A wall-mounted oil tank of folded 2 mm mild steel sheet, powder coated once complete, needs a threaded drain low in its front.

- Sheet: a 20.2 mm hole, centred 18 mm above the tank's underside. The fold between front and floor takes up the lowest 4 mm of the front.
- Plug: G3/8 to ISO 228, with 12 mm of thread and a head 22 mm across and 3 mm high. It seals on a flat ring of 17 × 21 × 1.5 mm, outside the tank.
- The joint to the tank must stay oil-tight for good, and the thread must survive yearly draining.
- Someone may push on the plug's head with 300 N.
- Mineral oil inside; dust and splashes outside; -5 to 40 °C.
- 1,000 a year.

Two millimetres of sheet would hold only one and a half turns of a G3/8 thread, so the drain needs a thicker piece welded in. I turn it from S235, which welds readily to the tank's mild steel. The thread is tapped after welding, so that heat can't distort it. Both the thread and the face under the sealing ring are masked when the tank is powder coated, because coating under the ring would creep and let the plug loosen and weep.

A 20 mm spigot locates the boss in the 20.2 mm hole. The 24 mm body lies on the sheet outside, and its lower edge stays 2 mm above the fold, on flat metal. Its face carries the whole 21 mm sealing ring.

Body and spigot are 7 and 6 mm long, which gives 13 mm of thread. Over its 1.5 mm ring the plug reaches 10.5 mm in. Putting part of that length inside the tank keeps the plug's head within 7 + 1.5 + 3 = 11.5 mm of the sheet, so a 300 N push bends the joint with at most 3.5 N·m.

The part in CadQuery (millimetres):

```python
"""Drain boss. Its shoulder lies on z = 0, against the sheet's outside; z points out of the tank."""

import cadquery as cq

G38 = 16.66  # thread diameter
DRAIN_BOSS, DRAIN_SPIGOT = (24, 7), (20, 6)  # diameter, length; G3/8 port
EDGE = 0.5

result = (
    cq.Workplane("XY")
    .circle(DRAIN_BOSS[0] / 2)
    .extrude(DRAIN_BOSS[1])
    .faces(">Z")
    .edges()
    .chamfer(EDGE)
    .faces("<Z")
    .workplane()
    .circle(DRAIN_SPIGOT[0] / 2)
    .extrude(DRAIN_SPIGOT[1])
    .faces("<Z")
    .workplane()
    .hole(G38)
)
```
